A trough spinning at 104 rpm on the upper wheel of a lapping machine spreads 50 L/min of water-based coolant to eight 14 mm holes in its floor, at 225 mm radius. Its outer wall, 470 mm outside and 466 mm inside, ends 46 mm above the floor, and the spinning coolant would climb over it; the part wanted closes the top inward far enough to keep about 65 mm of head on the holes. Coolant falls in from a 21 mm pipe centred at 175 mm radius, and when the wheel lifts, the trough's top passes through a 488 mm opening in the guard. Yearly need: 40.

In a spinning trough the coolant's surface is set by the edge that it spills over. With the wall alone, that edge is at 233 mm radius and only about 24 mm of head stands on the holes. A flat ring with a 410 mm bore moves the edge in to 205 mm: 46 mm of height plus 52 mm from the spin (10.9² x (0.225² - 0.205²) / 19.62) gives 98 mm, well over the 65 mm asked.

The bore still leaves about 19 mm beside the falling stream. Outside, the ring is flush with the wall at 470 mm and passes the guard's opening with 9 mm all round.

It is laser-cut from 2 mm stainless 304, which needs no paint in the coolant, and welded on top of the wall. Being flat, it needs no forming.

CAD program (build123d, mm):

```python
"""Coolant ring lip. Keeps the coolant from climbing over the rim: at 104 rpm it holds a head of 98 mm on the holes in the trough's floor.
z = 0 is the ring's underside, 46 mm above that floor."""

import math
from build123d import *

SHEET = 2
TROUGH_D = 470
LIP_BORE = 410
ADD = Mode.ADD
HOME = Location()


def rect(u0, u1, v0, v1, r=0):
    return [(u0, v0, r), (u1, v0, r), (u1, v1, r), (u0, v1, r)]


def outline(corners):
    """A face through corners (u, v), or (u, v, radius) where they are rounded."""
    points, turns = [Vector(*corner[:2]) for corner in corners], []
    for k, (corner, point) in enumerate(zip(corners, points)):
        radius = corner[2] if len(corner) > 2 else 0
        if radius:
            back, ahead = ((points[(k + step) % len(points)] - point).normalized() for step in (-1, 1))
            half = math.radians(back.get_angle(ahead)) / 2
            leg, rise = radius / math.tan(half), radius / math.sin(half) - radius
            turns.append([point + back * leg, point + (back + ahead).normalized() * rise, point + ahead * leg])
        else:
            turns.append([point])
    return joined_up(turns)


def joined_up(turns):
    """A face whose corners and three-point arcs are joined by straight lines."""
    edges = []
    for turn, following in zip(turns, turns[1:] + turns[:1]):
        if len(turn) == 3:
            edges.append(Edge.make_three_point_arc(*turn))
        if (following[0] - turn[-1]).length > 1e-6:
            edges.append(Edge.make_line(turn[-1], following[0]))
    return Face(Wire(edges))


def turned(profile, mode=ADD, at=HOME, arc=360):
    """Revolves a profile of (radius, z) about z."""
    revolve(at * (Plane.XZ * outline(profile)), Axis.Z.located(at), arc, mode=mode)


inside = LIP_BORE
outside = TROUGH_D
length = SHEET

with BuildPart() as part:
    turned(rect(inside / 2, outside / 2, 0, length))

result = part.part
```
